- Steers a small unmanned aeroplane from the back of its right tail fin, turning 25° to each side.
- Datum: the horn's place on the hinge line; heights run up along the fin.
- The fin's cove begins 42 mm below the datum and is open at the top. The fin ends 145 mm above.
- Hinges: 25 mm below and 103 above. Their moving leaves are 11 mm wide and 0.9 thick, and reach 12.5 behind the pin. The fin's lugs are 11 mm wide and end 1.6 ahead of it.
- The cove's radius falls from 6.2 mm at the bottom to 3.9 at the top.
- The fin's outline puts the trailing edge 55 mm behind the hinge at the bottom and 31 at the top.
- The horn, 2 mm thick, leans 2° aft to suit the servo. It enters the outboard face 6 to 20 mm behind the hinge, and its foot reaches past the rudder's middle plane by 0.7 in front and 1.2 at the back.
- Loads: 2.3 N from the air; 17 N at the horn's eye, 32 mm out, if the servo stalls.
- 50 a year.

The air load is small, but the horn's long arm pries at a thin body: 17 N at 32 mm is 0.55 N m. The rudder is therefore hollow with solid places, which powder printing in PA12 makes in one piece.

Its walls are 0.8 mm thick. The lowest 23 mm, round the lower hinge, are solid, and so are 16 mm at the upper hinge and 7 at the horn. A pad of 9 by 14 mm on the inboard face backs the horn's foot.

The nose is round about the hinge line and shrinks from 5.5 mm radius to 3.2, which keeps 0.7 mm to the cove through the whole swing. Each hinge has a 13 mm wide gap in the nose for its lug, and a 12.5 mm slot in which the leaf can line itself up before bonding.

Three hollow rooms remain, and four 4.2 mm holes in the nose empty them of powder. The top edge slants down toward the back.

CAD program (CadQuery, mm):

```python
"""Right rudder, drawn where it stands on the aeroplane: x to the left, y aft, z up.

The brief's datum lies at (-223.5, 1331.7, 313.2); its heights run up along the fin, which leans 30 degrees outward.
"""

import math
import cadquery as cq

GLUE = 0.15


class Section:
    """A symmetrical NACA four-digit aerofoil: y of its leading edge, hinge and trailing edge."""

    def __init__(self, lead, hinge, trail, thickness):
        self.lead, self.hinge, self.trail, self.thickness = lead, hinge, trail, thickness

    def half(self, y):
        chord = self.trail - self.lead
        u = max(y - self.lead, 0) / chord
        return 5 * self.thickness * chord * (0.2969 * u**0.5 - 0.126 * u - 0.3516 * u**2 + 0.2843 * u**3 - 0.1036 * u**4) + u * TRAILING_EDGE / 2

    def blend(self, other, share):
        return Section(
            self.lead + (other.lead - self.lead) * share,
            self.hinge + (other.hinge - self.hinge) * share,
            self.trail + (other.trail - self.trail) * share,
            self.thickness + (other.thickness - self.thickness) * share,
        )


SKIN = 0.8
TRAILING_EDGE = 0.9
TAIL_HALF, TAIL_Z, CORNER_R, FIN_CANT, FIN_ROOT = 176, 261, 30, 30, 24
TAIL_PLACE = cq.Location(cq.Plane(origin=(0, 0, TAIL_Z), xDir=(-1, 0, 0), normal=(0, 0, -1)))
# The fin: X along its span, Y aft, Z toward its horns
FIN_PLACE = TAIL_PLACE * cq.Location((TAIL_HALF, 0, -CORNER_R), (0, 1, 0), 90 - FIN_CANT) * cq.Location((-FIN_ROOT, 0, CORNER_R))
FIN_SPAN = (FIN_ROOT, 192)
FIN_ROOT_SECTION = Section(1179, 1334, 1389, 0.092)
FIN_TIP_SECTION = Section(1240, 1325, 1358, 0.092)
RUDDER_TIP = 198  # span at its trailing edge
RUDDER_SPAN = (FIN_ROOT + 2.5, 207)
LUGS = (42, 170)
HORN_X = 67
HINGE_LEAF = (11, 12.5, 0.9)
HINGE_FLOAT = 0.75
HINGE_CLEAR = 1.6
LUG_PLAY = 1
HORN_PAD = (9, 14, 1.5)  # behind the horns of elevator and rudders
LINK = 48
HORN_T = 2
HORN_FOOT = (6, 20, -0.5)
SERVO = (30, 30, 10)
SERVO_TOP = -4
SERVO_SHAFT = 8
SERVO_X = SERVO_TOP - SERVO[0] / 2
HATCH_CROWN = 6.7


def section_at(x):
    return FIN_ROOT_SECTION.blend(FIN_TIP_SECTION, (x - FIN_SPAN[0]) / (FIN_SPAN[1] - FIN_SPAN[0]))


def block(x0, x1, y0, y1, z0, z1, on):
    corner = on * cq.Location((x0, y0, z0))
    return cq.Workplane(cq.Plane(corner)).box(x1 - x0, y1 - y0, z1 - z0, centered=False)


def wedge(x, wall=0):
    """A control surface: a round nose about the hinge, and flat sides to the trailing edge."""
    s = section_at(x)
    r = s.half(s.hinge)
    taper = math.asin((r - TRAILING_EDGE / 2) / (s.trail - s.hinge))
    r -= wall
    end = (r - TRAILING_EDGE / 2) / math.sin(taper)
    return (
        cq.Workplane("YZ", origin=(x, s.hinge, 0))
        .moveTo(r * math.sin(taper), -r * math.cos(taper))
        .threePointArc((-r, 0), (r * math.sin(taper), r * math.cos(taper)))
        .lineTo(end, TRAILING_EDGE / 2)
        .lineTo(end, -TRAILING_EDGE / 2)
        .close()
        .val()
    )


def panel(x0, x1, wall=0):
    return cq.Workplane(obj=cq.Solid.makeLoft([wedge(x0, wall), wedge(x1, wall)], True))


def hinge_place(x):
    """On the hinge line: X along it, Y aft."""
    a, b = (cq.Vector(v, section_at(v).hinge, 0) for v in (x, x + 10))
    return cq.Location(cq.Plane(origin=a, xDir=b - a, normal=(0, 0, 1)))


def horn_place():
    """The place of the horn; the servo lies under its hatch, level with the skin."""
    hinge = hinge_place(HORN_X)
    px, py, pz = (hinge * cq.Location((SERVO_X, SERVO_SHAFT - LINK, 0))).toTuple()[0]
    skin = section_at(px).half
    slope = (skin(py + 15) - skin(py - 15)) / 30
    tilt = -math.degrees(math.asin((skin(py) - pz - HATCH_CROWN - SERVO_SHAFT * slope) / LINK))
    return hinge * cq.Location((0, 0, 0), (1, 0, 0), tilt)


def make_right_rudder():
    """Hollow, with a solid knuckle round each hinge and under the horn; powder leaves through its nose."""
    x0, x1 = RUDDER_SPAN
    solid = sorted([*((x - 8, x + 8) for x in LUGS), (HORN_X - 3.5, HORN_X + 3.5)])
    edges = [x0 + 2, *(x for pair in solid for x in pair), x1 - 12]
    rooms = [(a, b) for a, b in zip(edges[::2], edges[1::2]) if b - a > 9]

    surface = panel(x0, x1)
    for a, b in rooms:
        surface = surface.cut(panel(a, b, SKIN))

    for a, b in rooms:
        for x in (a + 8, b - 8) if b - a > 40 else [(a + b) / 2]:
            forward = hinge_place(x) * cq.Location((0, 0, 0), (1, 0, 0), 90)
            drain = cq.Workplane(cq.Plane(forward)).workplane(offset=1.5).circle(4.2 / 2).extrude(10 - 1.5)
            surface = surface.cut(drain)

    # Hinge lugs and the slots for their leaves
    hinge = hinge_place(HORN_X)
    width, reach, thick = HINGE_LEAF
    for x in LUGS:
        at = hinge * cq.Location((x - HORN_X, 0, 0))
        surface = surface.cut(block(-width / 2 - LUG_PLAY, width / 2 + LUG_PLAY, -12, HINGE_CLEAR, -12, 12, at))
        surface = surface.cut(
            block(-width / 2 - HINGE_FLOAT, width / 2 + HINGE_FLOAT, 0, reach + 0.5, -thick / 2 - GLUE, thick / 2 + GLUE, at)
        )

    # Horn pad and the slot for the horn's foot
    s = section_at(HORN_X)
    pad = (
        cq.Workplane(cq.Plane(hinge * cq.Location((0, (HORN_FOOT[0] + HORN_FOOT[1]) / 2, -1))))
        .rect(*HORN_PAD[:2])
        .extrude(1 - s.half(s.hinge) - HORN_PAD[2])
        .edges("|Z")
        .fillet(2)
    )
    surface = surface.union(pad)
    surface = surface.cut(
        block(-HORN_T / 2 - GLUE, HORN_T / 2 + GLUE, HORN_FOOT[0] - GLUE, HORN_FOOT[1] + GLUE, HORN_FOOT[2], 12, horn_place())
    )

    # Raked tip
    tip = section_at(x1)
    rake = (
        cq.Workplane("XY")
        .polyline([(x1, tip.hinge), (RUDDER_TIP, tip.trail + 3), (x1 + 5, tip.trail + 3), (x1 + 5, tip.hinge)])
        .close()
        .extrude(10, both=True)
    )
    surface = surface.cut(rake)

    return cq.Workplane(obj=surface.val().moved(FIN_PLACE))


result = make_right_rudder()
```
